10,000 of these pivots are needed a year. Each carries one rocking lever inside a gripper's aluminium housing.

- The lever's bore is 3.0 mm and 7.6 mm long, centred in a pocket 8.2 mm wide.
- The housing is 23.6 mm thick, with a 3.0 mm hole right through it on the same axis.
- An M2.5 set screw in the housing meets the pivot at right angles, 6.6 mm from the middle. The pivot must still slide out after the screw has marked it.
- Each end of the hole needs a well at least 0.5 mm deep for sealant.
- The two lever arms load it with 121 N together, and 242 N in the worst case.
- The lever rocks through 19 degrees, 180 times a minute, in grease.

A plain pin does the job, provided it is hard, smooth and easy to draw out. I cut and chamfer it on a header from 420 stainless, turn a neck in it, harden it and grind it centreless to 2.97 mm. That leaves 0.03 mm in the 3.0 mm holes.

At 22 mm it ends 0.8 mm inside each face, which makes the wells for sealant. The span across the pocket is 8.2 mm, so 242 N spread along it bends the pin with 242 × 8.2 / 8 = 248 N mm, or 96 MPa.

A neck of 2.3 mm diameter lies under the set screw, 2.8 mm wide for a 2.5 mm screw. The screw's mark stays below the ground surface, and the neck's shoulders stop the pin from creeping sideways. The neck sits within the housing wall, clear of the lever.

The model, in build123d:

```python
"""Lever shaft. Along Z about its middle, with a neck for the set screw."""

from build123d import *

LEAD_IN = 0.3
SHAFT_D, SHAFT_L, SHAFT_NECK_D, SHAFT_NECK_W = 2.97, 22, 2.3, 2.8
LOCK_Y = 6.6


def groove_profile(outer, groove):
    root, start, width = groove
    return [(outer / 2, start), (root / 2, start), (root / 2, start + width), (outer / 2, start + width)]


r, end = SHAFT_D / 2, SHAFT_L / 2
with BuildPart() as shaft:
    with BuildSketch(Plane.XZ):
        Polygon((0, -end), (r - LEAD_IN, -end), (r, LEAD_IN - end), *groove_profile(SHAFT_D, (SHAFT_NECK_D, LOCK_Y - SHAFT_NECK_W / 2, SHAFT_NECK_W)),
                (r, end - LEAD_IN), (r - LEAD_IN, end), (0, end), align=None)
    revolve(axis=Axis.Z)

result = shaft.part
```
